Closing the detector pod, and carrying its electronics so that both come out together, is the job of this lid.

The pod ends in an aluminium drum, 235 mm outside. Its mouth is 209 mm across and 18 deep, with a short lead-in, and its end face has six M4 threads, 10 deep, on a 222 mm circle. On the inside the lid carries an analyser board, 100 x 56 with M3 holes 90 x 46 apart, on 15 mm pillars, and a high-voltage module, 52 x 36 x 20, with two M3 ears 68 apart. A six-pole cable socket with an M16 x 1.5 thread goes through it. The pod is hosed down, IP65, and the crystal and the 1000 V supply must stay dry. It is opened rarely, so expect the seal to stick. Thirty a year.

Everything that seals here is round, so the cap is turned from a sawn 6061 disc and anodised.

A spigot, 208.8 mm across and 11 long, enters the drum's mouth. It carries a 3 mm O-ring in a groove 2.4 deep. With 0.1 mm of gap the ring is squeezed by 0.5 mm, or 17%. A seal on the bore doesn't depend on how evenly the six M4 screws are tightened.

The inside is recessed to 192 mm across, which leaves a 9 mm floor. The board sits 44 mm above the centre and the module 50 below; the board's corners reach 88 mm radius, inside the recess. Their M3 threads are blind, 5.8 mm deep, so no screw opens a path for water. The cable socket screws into the centre.

For a stuck seal there are two M4 threads on the screw circle, between the clearance holes. Two of the cap's own screws, turned into them, press on the drum's face and push the cap off.

CAD program (CadQuery, mm):

```python
"""Rear cap."""

import math
import cadquery as cq

BOARD_EDGE = 5
SEAL_DEEP = 2.4
SEAL_W = 3.8
DRUM_D = 235
DRUM_MOUTH = 209
CAP_T, CAP_SPIGOT, CAP_RECESS, CAP_PCD, CAP_SEAL = 8, 11, 192, 222, 3
ANALYSER_SIZE = (100, 56)
ANALYSER_AT = 44
SUPPLY_AT = -50
SUPPLY_EAR = 34
PITCH = {3: 0.5, 4: 0.7, 5: 0.8, 6: 1, 8: 1.25}
CLEAR = {3: 3.4, 4: 4.5, 5: 5.5, 6: 6.6, 8: 9}
CORE = {3: 2.5, 4: 3.3, 5: 4.2, 6: 5, 8: 6.8}
SIDES = (-1, 1)


def corners_of(x, y):
    return [(a * x, b * y) for a in SIDES for b in SIDES]


def board_holes(size):
    return corners_of(size[0] / 2 - BOARD_EDGE, size[1] / 2 - BOARD_EDGE)


def turned(points):
    """Revolves an outline of (radius, z) about Z."""
    return cq.Workplane("XZ").polyline(points).close().revolve(360, (0, 0), (0, 1))


def tap(d, depth):
    """Cutter for a blind tapped hole going up from z = 0, drilled two pitches deeper."""
    core = CORE[d] / 2
    drilled = depth + 2 * PITCH[d]
    tip = core / math.tan(math.radians(59))
    return turned([(0, 0), (d / 2, 0), (d / 2, depth), (core, depth), (core, drilled), (0, drilled + tip)])


CAP_POSTS = [(x, y + ANALYSER_AT) for x, y in board_holes(ANALYSER_SIZE)]
SUPPLY_SCREWS = [(s * SUPPLY_EAR, SUPPLY_AT) for s in SIDES]
JACKING_HOLES = [(0, s * CAP_PCD / 2) for s in SIDES]  # two of the cap's own screws push it off its seal

r, s = DRUM_D / 2, DRUM_MOUTH / 2 - 0.1
cap = turned([
    (8, CAP_T), (r - 1.5, CAP_T), (r, CAP_T - 1.5), (r, 0), (s, 0),
    (s, -CAP_SEAL), (s - SEAL_DEEP, -CAP_SEAL), (s - SEAL_DEEP, -CAP_SEAL - SEAL_W), (s, -CAP_SEAL - SEAL_W),
    (s, 1 - CAP_SPIGOT), (s - 0.6, -CAP_SPIGOT),
    (CAP_RECESS / 2, -CAP_SPIGOT), (CAP_RECESS / 2, -1), (8, -1),
])

top = cq.Workplane("XY", origin=(0, 0, CAP_T))
cap = cap.cut(top.polarArray(CAP_PCD / 2, 0, 360, 6).circle(CLEAR[4] / 2).extrude(-CAP_T))
cap = cap.cut(top.pushPoints(JACKING_HOLES).circle(4 / 2).extrude(-CAP_T))

tapped = tap(3, 5.8)
for x, y in CAP_POSTS + SUPPLY_SCREWS:
    cap = cap.cut(tapped.translate((x, y, -1)))

result = cap
```
